- The rear part of the upright fin on a drone's left wingtip, which steadies it in yaw.
- Datum: x outboard from the middle, y aft, z up from the wing's chord plane; mm.
- It continues the fin's front part at a seam through y 280 at z 0, which leans aft by 4° going up. The fin is about 10 thick there at its foot and 6 at its top, at z 130.
- The front part offers a 2.9 hole at (813, 282, 23) and a 2.9 wide slot at (833, 286, 90), both 2.5 deep.
- Inboard, an elevon swings 30° each way. Its end runs 2 clear of a plane through x 771 at y 280, which turns inward by 6° toward the rear.
- The aircraft may be 1,900 wide.
- Side load in a slip at 73 km/h: about 3 N.
- Rain, sun, and knocks in a car boot. 200 a year.

With 3 N on it, this is a fairing that must stay straight, and mass at a wingtip is the worst place for it. A hollow shell with walls of about 0.7 mm, powder-printed in PA12, answers both.

The blade tapers from the seam to a 1.2 mm trailing edge near y 376. It leans outward by about 17° and ends at x 850, well inside the width allowed. At its foot it bends inward to the wing's end, where a flat 0.75 mm wall faces the elevon.

The seam is closed by a 0.75 mm flange, which gives the glue a face. Two 2.6 mm pegs, 2 mm long, stand on it. One fits the hole and locates; the other can shift in the slot. An 8 mm hole in the flange lets the powder out, and the front part covers it.

The piece is drawn without the fin's cant, as it packs flatter in the printer that way.

The model, in build123d:

```python
"""Left fin rear. It comes out turned by 24° about the datum's y axis, with its top inboard; turned back by as much, it stands in its place on the aircraft."""

import math
from functools import cache
from build123d import *

SPAN = 1700
WALL = 0.7
FLANGE = 0.75  # end ribs and joint flanges
PLAY = 0.3  # a printed bore is so much wider than its rod
LEAD_IN = 0.4
TWIST = 1.1  # a twisted wall is drawn so much thicker at its sections, as it thins between them
FAR = 1000  # beyond every piece
ROOT = 135
TIP = 778
TIP_Y, TIP_TOE = 215, 6  # the tip's seam passes TIP here, and runs inward toward the rear
ROOT_LEAD, LEAD_SWEEP, LEAD_CURVE = -7, 14, 88  # the leading edge falls back along a parabola
ROOT_TRAIL, TIP_TRAIL = 425, 355
THICKNESS, CAMBER, REFLEX = 0.1, 0.01, 0.68  # of the chord; the camber line crosses the chord at the hinge
TRAIL_THICK = 1.2
FOIL_STEPS = (0.04, 0.09, 0.16, 0.26, 0.4, 0.55, 0.7, 0.85, 1)  # square roots of the chord's fractions
NODE_Y = 96
BAY_Y = 43
TIP_PLANE = Plane((TIP, TIP_Y, 0), x_dir=(0, 0, 1), z_dir=Vector(1, 0, 0).rotate(Axis.Z, TIP_TOE))
HINGE_ROOT, HINGE_TIP = 290, 273
FIN_KNEE = ((798, 106, 1), (808, 377, -6), 15, 35)
FIN_TOP = ((SPAN / 2 - 4, 278, 130), (SPAN / 2 - 2, 376, 129), 7, 80)
FIN_SEAM, FIN_SEAM_LEAN, FIN_CANT = 280, 4, 24
FIN_SPLIT = Plane((TIP, FIN_SEAM, 0), x_dir=(1, 0, 0), z_dir=Vector(0, 1, 0).rotate(Axis.X, -FIN_SEAM_LEAN))
MAIN_SPAR = (NODE_Y + 0.5 * BAY_Y, 3, 10, 1220)  # y, z, diameter, length
REAR_SPAR = (NODE_Y + 2.5 * BAY_Y, 2, 6, 780)
SLEEVE_WALL = 0.8
SLEEVE_L = 8
RIB_RIM = 1.6
RIB_FOOT = 3
END_WINDOW, SPAR_POST = 37, 16  # widths in an end rib
LEAD_ROW, SERVO_ROW = NODE_Y - 1.5 * BAY_Y, NODE_Y + 1.5 * BAY_Y  # rows of windows that carry the motor's and the servo's leads
WINDOW_ROWS = (LEAD_ROW, NODE_Y - 0.5 * BAY_Y, SERVO_ROW, NODE_Y + 3.5 * BAY_Y)
PEG_D, PEG_L, FIN_PEGS = 2.6, 2, (0.2, 0.7)  # the fin's pegs stand at these shares of its seam
FIN_PINS = [(NODE_Y + k * BAY_Y, 1.5) for k in (1, 3)]  # y, z
PIN_D = 3
HINGE = Plane((ROOT, HINGE_ROOT, 0), x_dir=(TIP - ROOT, HINGE_TIP - HINGE_ROOT, 0), z_dir=(0, 0, 1))
HINGE_L = TIP - ROOT
UP = (Align.CENTER, Align.CENTER, Align.MIN)


def foil(t, chord, thick, camber):
    """Aft and up from the leading edge, for t from -1 (trailing edge, below) through 0 to 1 (above)."""
    u = t * t
    half = 1.45 * thick * t * (1 - u) * (1 - 0.35 * u) + TRAIL_THICK / 2 * t * u
    return Vector(0, u * chord, half + 12 * camber * u * (1 - u) * (REFLEX - u))


def foil_normal(t, *shape):
    return Vector(1, 0, 0).cross(foil(t + 1e-4, *shape) - foil(t - 1e-4, *shape)).normalized()


def ring(point, inset=0, thick=1):
    """A closed section through point(t); an inner one ends where the skins meet."""
    reach = 1 - 0.4 * max(inset, 0) / thick
    steps = [*(-t for t in FOIL_STEPS[::-1]), 0, *FOIL_STEPS]
    points = [point(t * reach) for t in steps]
    return Wire([Edge.make_spline(points, parameters=steps), Edge.make_line(points[-1], points[0])])


def wing_station(x):
    """The leading point and the section's chord, thickness and camber."""
    s = (x - ROOT) / (TIP - ROOT)
    lead = ROOT_LEAD + LEAD_SWEEP * s + LEAD_CURVE * s * s
    chord = ROOT_TRAIL + (TIP_TRAIL - ROOT_TRAIL) * s - lead
    return Vector(x, lead, 0), (chord, THICKNESS * chord, CAMBER * chord)


def wing_heights(x, y):
    """The lower and the upper skin's z."""
    lead, shape = wing_station(x)
    t = math.sqrt(max(y - lead.Y, 0) / shape[0])
    return foil(-t, *shape).Z, foil(t, *shape).Z


def wing_point(x, t, inset):
    lead, shape = wing_station(x)
    return lead + foil(t, *shape) - foil_normal(t, *shape) * inset


def on_seam(plane, y, z=0):
    return Vector(plane.origin.X - (y - plane.origin.Y) * plane.z_dir.Y / plane.z_dir.X, y, z)


def seam_point(plane, t, inset=0):
    """Where an upright plane cuts the wing."""
    point = plane.origin
    for _ in range(4):
        _, y, z = wing_point(point.X, t, inset)
        point = on_seam(plane, y, z)
    return point


def fin_point(k, t, inset=0):
    """On the wing's tip (k = 0), the knee (1) or the fin's top (2)."""
    if k == 0:
        return seam_point(TIP_PLANE, t)
    lead, trail, thick, lean = (FIN_KNEE, FIN_TOP)[k - 1]
    along = Vector(trail) - Vector(lead)
    _, aft, up = foil(t, along.length, thick, 0)
    return Vector(lead) + along.normalized() * (aft + 2.5 * inset * (1 - t * t)) + Vector(0, 0, up - inset * math.tanh(t * thick / WALL)).rotate(Axis.Y, -lean)


def collar_point(t, inset):
    """Where the collar's wall meets the tip's seam."""
    outward, along = fin_point(1, t) - fin_point(0, t), fin_point(0, t + 0.02) - fin_point(0, t - 0.02)
    point = fin_point(0, t) - outward.cross(along).normalized() * inset
    return point - outward * (TIP_PLANE.to_local_coords(point).Z / outward.dot(TIP_PLANE.z_dir))


def knee_point(t, inset):
    """On the mitre between the collar's wall and the blade's."""
    along = fin_point(1, t + 0.02) - fin_point(1, t - 0.02)
    collar, blade = ((fin_point(k + 1, t) - fin_point(k, t)).cross(along).normalized() for k in (0, 1))
    return fin_point(1, t) - (collar + blade) * (inset / (1 + collar.dot(blade)))


@cache
def fin_body(inset=0):
    """The wing's tip runs on as a collar to a mitred knee, and the blade rises from it."""
    inset *= TWIST
    tip = ring(lambda t: collar_point(t, inset), inset, wing_station(TIP)[1][1])
    knee = ring(lambda t: knee_point(t, inset), inset, FIN_KNEE[2])
    top = ring(lambda t: fin_point(2, t, inset), inset, FIN_TOP[2])
    return Solid.make_loft([tip, knee, top], ruled=True)


def block(x=(-FAR, FAR), y=(-FAR, FAR), z=(-FAR, FAR)):
    return Solid.make_box(x[1] - x[0], y[1] - y[0], z[1] - z[0], Plane((x[0], y[0], z[0])))


def rod(d, start, end):
    along = Vector(end) - Vector(start)
    return Solid.make_cylinder(d / 2, along.length, Plane(origin=start, z_dir=along))


def nose_radius(along):
    """The elevon's nose is as thick as the wing at the hinge."""
    root, tip = (wing_heights(x, y) for x, y in ((ROOT, HINGE_ROOT), (TIP, HINGE_TIP)))
    return ((root[1] - root[0]) * (1 - along / HINGE_L) + (tip[1] - tip[0]) * along / HINGE_L) / 2


def bore(d, mouth, end):
    """A printed bore for a rod of diameter d, with a lead-in at its mouth."""
    r, way = (d + PLAY) / 2, (Vector(end) - Vector(mouth)).normalized()
    return rod(2 * r, mouth, end).fuse(Solid.make_cone(r + LEAD_IN, r - LEAD_IN, 2 * LEAD_IN, Plane(origin=mouth, z_dir=way)))


def peg(at, way):
    with BuildPart() as pin:
        with Locations(Plane(origin=at, z_dir=way)):
            Cylinder(PEG_D / 2, PEG_L, align=UP)
        chamfer(pin.edges().sort_by(Axis(at, way))[-1], LEAD_IN)
    return pin.part


def window(start, end):
    """A lightening hole and cable way in the rib between two points of the plan."""
    (low0, high0), (low1, high1) = ((low + RIB_FOOT, high - RIB_RIM) for low, high in (wing_heights(p.X, p.Y) for p in (start, end)))
    along, length = (end - start).normalized(), (end - start).length
    with BuildPart() as hole:
        with BuildSketch(Plane(start, x_dir=along, z_dir=along.cross(Vector(0, 0, 1))).offset(-1)) as outline:
            Polygon((0, low0), (length, low1), (length, high1), (0, high0), align=None)
            fillet(outline.vertices(), 0.16 * min(high0 - low0, high1 - low1, length))
        extrude(amount=2)
    return hole.part


def has_room(p):
    along, aft, _ = HINGE.to_local_coords(p)
    return p.Y > wing_station(p.X)[0].Y + 5 and aft < -nose_radius(along) - 3


def end_windows(plane):
    """The root's rib stays full beside the spars and round the plugs."""
    wide = END_WINDOW - (2 * PIN_D if plane is TIP_PLANE else 0)
    free = [(y, wide) for y in WINDOW_ROWS if plane.origin.X > ROOT or y not in (LEAD_ROW, SERVO_ROW)]
    for y, _, _, length in (MAIN_SPAR, REAR_SPAR):
        if plane.origin.X > length / 2:
            free.append((y, wide))
        elif plane.origin.X > ROOT:
            free += [(y + way * (wide + SPAR_POST) / 4, (wide - SPAR_POST) / 2) for way in (1, -1)]
    rows = [[p for k in range(-5, 6) if has_room(p := on_seam(plane, y + width * k / 10))] for y, width in free]
    return [window(row[0], row[-1]) for row in rows if len(row) > 3]


def fin_pin_spots():
    return [on_seam(TIP_PLANE, y, z) for y, z in FIN_PINS]


def fin_pin_sleeves():
    """A web ties each sleeve to both skins."""
    half = Vector(SLEEVE_L + 1.5, 0)
    webs = [block((p.X - SLEEVE_L, p.X + SLEEVE_L), (p.Y - FLANGE / 2, p.Y + FLANGE / 2), (-20, 20)) for p in fin_pin_spots()]
    return [*webs, *(rod(PIN_D + PLAY + 2 * SLEEVE_WALL, p - half, p + half) for p in fin_pin_spots())]


def fin_pin_bores(way):
    return [bore(PIN_D, p - Vector(way * 0.25, 0), p + Vector(way * (SLEEVE_L + PLAY), 0)) for p in fin_pin_spots()]


def fin_seam_point(share):
    """In the middle of the fin's thickness, that share of the way up its seam."""
    lead, trail = (Vector(FIN_KNEE[k]) * (1 - share) + Vector(FIN_TOP[k]) * share for k in (0, 1))
    before, behind = (FIN_SPLIT.to_local_coords(p).Z for p in (lead, trail))
    return lead + (trail - lead) * (before / (before - behind))


@cache
def whole_fin():
    with BuildPart() as room:
        add(fin_body(WALL))
        add([TIP_PLANE * block(z=(-FAR, FLANGE)), block(z=(FIN_TOP[1][2] - 2, FAR))], mode=Mode.SUBTRACT)
        add([FIN_SPLIT * block(z=(-FLANGE, FLANGE)), *fin_pin_sleeves()], mode=Mode.SUBTRACT)
    with BuildPart() as fin:
        add(fin_body())
        add(room.part, mode=Mode.SUBTRACT)
        add([*fin_pin_bores(1), *end_windows(TIP_PLANE), FIN_SPLIT * rod(8, (3, 1, -3), (3, 1, 3))], mode=Mode.SUBTRACT)
    return fin.part


def upright(fin):
    """The fins are built without their cant, as they pack flat in the printer's chamber."""
    with BuildPart() as turned:
        add(fin, rotation=(0, -FIN_CANT, 0))
    return turned.part


@cache
def make_left_fin_rear():
    with BuildPart() as fin:
        add(whole_fin())
        add(FIN_SPLIT * block(z=(-FAR, 0)), mode=Mode.SUBTRACT)
        add([peg(fin_seam_point(s), -FIN_SPLIT.z_dir) for s in FIN_PEGS])
    return upright(fin.part)


result = make_left_fin_rear()
```
